We need the face of a toy astronaut: a dark, glossy window that a child pushes on to the helmet from the front, without tools, and that can be taken off again. The shop can't paint.

Datum in mm: the middle of the helmet's front rim, x forward, y sideways, z up. The rim is an oval 43 wide and 35 high, with a 1.2 wall, cut off below at z -4.9. What the helmet offers:

- two holes, 1.9 across and 5 deep, at y ±19.7, z -2
- a ledge at the crown, 6 wide, underside at z 15.6, from x 0 back to -1.2
- two tongues at y ±10, 3.5 wide, with 0.7 barbs pointing down at x 6.8 to 8.6

The body's neck, 12.4 wide, reaches forward to x 2.8 under the chin. Loads are handling only. Quantity: 100,000 a year.

Without paint the colour has to be in the plastic and the gloss in the steel: black ABS from a polished cavity, drawn along x. The bowl is 40 mm wide and 13.1 mm deep with a 1.2 mm wall, and a narrow bead frames its edge.

Two 1.8 mm dowels, 4.5 mm long, locate it with 0.1 mm of play. At the brow a hook passes under the ledge and rises 0.45 mm behind it. The hook is a short stub, so it is the rims of the two domes that give as it snaps. A thin lip above the dowels enters the helmet and covers the joint.

The chin's floor has two windows, 3.9 mm wide, into which the tongues' barbs drop. They go right through, so a hooked wire can lift the barbs from below. The windows and the groove in front of the brow barb each need a slide. A notch clears the neck.

The part in build123d (millimetres):

```python
"""Visor."""

import functools
import math
from build123d import *

DRAFT = 1.0
PLAY = 0.2  # running fits, on the diameter
GAP = 0.1  # seats, on each side
FLOAT = 0.15  # faces that slide past each other, on each side
LEAD = 0.3  # lead-in chamfers
EDGE = 0.3
NECK_HALF_L, NECK_HALF_W, NECK_STEP = 5.0, 5.0, 1.2
HEAD_X = 2.2
HELMET = (21.5, 17.5, -21.0, 2.45)  # half width, half height, depth, fullness
VISOR = (20.0, 16.0, 13.1, 2.75)
OVAL = 2.27  # fullness of the cross-section: 2 is an ellipse
HELMET_WALL, VISOR_WALL = 1.2, 1.2
HELMET_BASE, VISOR_BASE = -4.9, -6.3
VISOR_FLOOR = 1.1
BEAD, BEAD_W, CHIN_NOTCH = 0.3, 1.0, 0.8
SPIGOT = 1.2
EAR_Y = 22.6
LUG_Y, LUG_Z, LUG_D, LUG_H, LUG_R = 19.7, -2.0, 2.6, 1.5, 0.9
PEG_D = 1.8
PEG_L = 4.5
BROW_Z, BROW_W, BROW_T, BROW_BARB, BROW_RAMP = 15.6, 6.0, 1.0, 0.45, 1.6
CATCH_Y = 10.0
CATCH_W = 3.5
CATCH_X = 6.8
CATCH_RAMP = 1.8


def lean(length, angle=DRAFT):
    return length * math.tan(math.radians(angle))


BOTH = (1, -1)


def outline(points, plane=Plane.XY, radius=0.0):
    with BuildSketch(plane) as sketch:
        Polygon(*points, align=None)
        if sketch.face().normal_at().Z < 0:
            add(-sketch.face(), mode=Mode.REPLACE)
        if radius:
            fillet(sketch.vertices(), radius)
    return sketch.sketch


def rect(x0, x1, y0, y1, plane=Plane.XY, radius=0.0):
    (x0, x1), (y0, y1) = sorted((x0, x1)), sorted((y0, y1))
    return outline([(x0, y0), (x1, y0), (x1, y1), (x0, y1)], plane, radius)


def discs(places, diameter, plane=Plane.XY):
    with BuildSketch(plane) as sketch:
        with Locations(*places):
            Circle(diameter / 2)
    return sketch.sketch


def across(x):
    """The plane across the body at x: its own x is y, its own y is z."""
    return Plane.YZ.offset(x)


def level(z):
    return Plane.XY.offset(z)


def peg(diameter, length, lead=LEAD):
    """A round peg along Z with a lead-in at its tip."""
    with BuildPart() as part:
        Cylinder(diameter / 2, length, align=(Align.CENTER, Align.CENTER, Align.MIN))
        chamfer(part.edges().sort_by(Axis.Z)[-1], lead)
    return part.part


def facing(origin, direction):
    return Plane(origin, z_dir=direction).location


def oval(half_w, half_h, x=0.0):
    bent = lambda v: math.copysign(abs(v) ** (2 / OVAL), v)
    turns = [math.radians(a) for a in range(-90, 270, 30)]
    points = [(x, half_w * bent(round(math.cos(t), 9)), half_h * bent(round(math.sin(t), 9))) for t in turns]
    return Face(Wire([Edge.make_spline(points, periodic=True, parameters=list(range(len(points) + 1)))]))


@functools.cache
def dome(shape, grow=0.0):
    """Half an egg from the seam along x, lofted through ovals; it leans in from the seam for draft."""
    half_w, half_h, depth, fullness = shape
    depth += math.copysign(1, depth) * grow
    sections = []
    for step in range(10):
        along, out = math.sin(math.radians(9 * step)), math.cos(math.radians(9 * step))
        norm = (along ** fullness + out ** fullness) ** (1 / fullness)
        size = out / norm * (1 - 0.02 * along)
        sections.append(oval((half_w + grow) * size, (half_h + grow) * size, depth * along / norm))
    with BuildPart() as part:
        loft([*sections, Vertex(depth, 0, 0)])
    return part.part


def above(z, way, slope=DRAFT):
    """All that lies above a floor at z, which rises by the draft as it leaves the seam."""
    with BuildPart() as part:
        extrude(outline([(-way, z - lean(1, slope)), (way * 30, z + lean(30, slope)), (way * 30, 30), (-way, 30)], Plane.XZ), 30, both=True)
    return part.part


def catch_windows():
    """A hooked wire in these windows lifts the barbs, and the visor comes off."""
    with BuildPart() as part:
        for side in BOTH:
            window = rect(CATCH_X - FLOAT, CATCH_X + CATCH_RAMP + FLOAT, side * (CATCH_Y - CATCH_W / 2 - PLAY), side * (CATCH_Y + CATCH_W / 2 + PLAY), level(HELMET_BASE))
            extrude(window, VISOR_BASE - HELMET_BASE - 1, taper=-DRAFT)
    return part.part


@functools.cache
def visor_room():
    """The room in the visor, with the notches along its chin and round the neck."""
    with BuildPart() as part:
        add(dome(VISOR, -VISOR_WALL))
        add(above(VISOR_BASE + VISOR_FLOOR, 1), mode=Mode.INTERSECT)
        root = rect(-BROW_W / 2 - PLAY, BROW_W / 2 + PLAY, BROW_Z - GAP - BROW_T, VISOR[1], across(0))  # of the brow hook
        extrude(root, VISOR[2], taper=-DRAFT, mode=Mode.SUBTRACT)
        extrude(rect(-EAR_Y, EAR_Y, VISOR_BASE - 1, HELMET_BASE + EDGE, across(0)), CHIN_NOTCH)
        collar = NECK_HALF_W + NECK_STEP + 2 * GAP
        extrude(rect(-collar, collar, VISOR_BASE - 1, HELMET_BASE + 1, across(0)), NECK_HALF_L - HEAD_X + GAP)
    return part.part


@functools.cache
def visor_body():
    with BuildPart() as part:
        # The bead runs along the seam and round the chin
        add(dome(VISOR, BEAD))
        add(Pos(BEAD_W + 1, 0, 0) * above(VISOR_BASE + BEAD_W, 1, -DRAFT), mode=Mode.SUBTRACT)
        add(dome(VISOR))
        add(above(VISOR_BASE, 1), mode=Mode.INTERSECT)
        for side in BOTH:
            with BuildPart(mode=Mode.PRIVATE) as lug:
                extrude(discs([(side * LUG_Y, LUG_Z)], LUG_D, across(0)), LUG_H)
                fillet(lug.edges().sort_by(Axis.X)[-1], LUG_R)
            add(lug.part)
    return part.part


def brow_groove():
    """The room for the helmet's ledge, between the visor's rim and the barb of its hook."""
    with BuildPart() as part:
        extrude(rect(-SPIGOT - GAP, 0, -BROW_W / 2 - PLAY, BROW_W / 2 + PLAY, level(BROW_Z - GAP)), HELMET_WALL)
    return part.part


def visor_spigot():
    """The lip and the two dowels that locate it in the helmet, and the hook at its brow; the rims of both domes give as it snaps."""
    low, top, catch = BROW_Z - GAP - BROW_T, BROW_Z + BROW_BARB, -SPIGOT - GAP
    hook = [(0, low), (0, top), (catch - EDGE, top), (catch - BROW_RAMP, BROW_Z - EDGE), (catch - BROW_RAMP, low)]
    with BuildPart() as part:
        extrude(oval(HELMET[0] - HELMET_WALL - FLOAT, HELMET[1] - HELMET_WALL - FLOAT), SPIGOT, dir=(-1, 0, 0))
        extrude(oval(VISOR[0] - VISOR_WALL + GAP, VISOR[1] - VISOR_WALL + GAP), SPIGOT, dir=(-1, 0, 0), mode=Mode.SUBTRACT)
        split(bisect_by=level(LUG_Z + LUG_D))
        extrude(outline(hook, Plane.XZ), BROW_W / 2 + PLAY, both=True)
        add(brow_groove(), mode=Mode.SUBTRACT)
        with Locations(*[facing((0, side * LUG_Y, LUG_Z), (-1, 0, 0)) for side in BOTH]):
            add(peg(PEG_D, PEG_L))
    return part.part


with BuildPart() as part:
    add(visor_body())
    add(visor_room(), mode=Mode.SUBTRACT)
    add(catch_windows(), mode=Mode.SUBTRACT)
    add(visor_spigot())

result = part.part
```
